Three of these in each product carry up to 100 mA between a coin cell and a motor lead, so 60,000 a year. One shape must serve two plastic holders.

Measure from the mouth of the holder's groove, which is 3.7 mm wide, 0.15 high and 2.2 deep, with a way 2.9 wide ahead of it and all along its side toward the cell. The contact goes in from behind, free end first. The cell may be touched between 3.8 and 5.4 mm ahead of the mouth. Nothing may reach past 5.9.

The cell's face lies parallel to the groove, 0.45 mm to the side in one holder and 0.2 in the other. With the smallest cells these gaps grow by 0.15 and 0.3. Keep at least 0.4 N even then. The cell slides on from the free end, many times.

A 0.55 mm lead is soldered on at the back. It must stay in its groove without glue.

Spring, plug and solder tag can all be one strip, stamped from 0.15 mm stainless spring steel 301 with a nickel finish.

The leaf is 2.6 mm wide, with its crest 4.6 mm out and 0.7 mm to the side. Its rate is 3EI/L³ = 4.3 N/mm. The two holders then preload it by 0.25 and 0.5 mm, for 1.1 and 2.1 N. The smallest cells leave 0.1 and 0.2 mm, or 0.4 and 0.9 N.

At 0.5 mm the stress where the leaf leaves the groove is 2.15 N x 4.6 mm / 0.00975 mm³ = 1,010 MPa. The strip must be rolled to a temper above that.

Flanks of 35 degrees let the cell ride onto the crest, and the lip ends just short of the 5.9 mm limit. The root is 3.6 mm wide, and a barb on each edge bites 0.1 mm into the plastic. Behind it a 1.7 mm tag has a 0.6 mm hole for the bare wire.

CAD program (CadQuery, mm):

```python
"""Contact."""

import cadquery as cq
from math import cos, radians, sin, tan

STRIP_T, STRIP_R = 0.15, 0.6
LEAF_W, LEAF_L, LEAF_DIP = 2.6, 4.6, 0.7  # length and height of the crest; 4.3 N a mm
FLANK, LIP_L = 35, 1.3  # slope of the crest's flanks in degrees, and length of the one that leads in
ROOT_W, ROOT_L, BARB_L, BARB_H = 3.6, 2.2, 0.7, 0.15
TAG_W, TAG_L, TAG_HOLE, TAG_END = 1.6, 1.7, 0.6, 0.6


def crest(length, dip):
    """Corners of a leaf's middle line, as (along, across) from where it starts: knee, crest and the lip's end."""
    flank = radians(FLANK)
    drop = dip + (STRIP_R + STRIP_T / 2) * (1 / cos(flank) - 1)
    return [
        (length - drop / tan(flank), 0),
        (length, drop),
        (length + LIP_L * cos(flank), drop - LIP_L * sin(flank)),
    ]


LEAF_LINE = [(-along, STRIP_T / 2 - across) for along, across in [(0, 0), *crest(LEAF_L, LEAF_DIP)]]


def root_outline(tag):
    """One side of a contact's root, with its barb, and of its solder tag."""
    edge, middle = ROOT_W / 2, ROOT_L / 2
    return [
        (0, edge),
        (middle - BARB_L / 2, edge),
        (middle, edge + BARB_H),
        (middle + BARB_L / 2, edge),
        (ROOT_L, edge),
        (ROOT_L, TAG_W / 2),
        (ROOT_L + tag, TAG_W / 2),
    ]


line = cq.Wire.makePolygon([cq.Vector(x, 0, z) for x, z in LEAF_LINE]).fillet(STRIP_R + STRIP_T / 2)
leaf = cq.Workplane("YZ", origin=(0, 0, STRIP_T / 2)).rect(LEAF_W, STRIP_T).sweep(line)

side = root_outline(TAG_L)
root = (
    cq.Workplane("XY")
    .polyline([(x, -y) for x, y in side] + side[::-1])
    .close()
    .moveTo(ROOT_L + TAG_L - TAG_END, 0)
    .circle(TAG_HOLE / 2)
    .extrude(STRIP_T)
)

result = root.union(leaf)
```
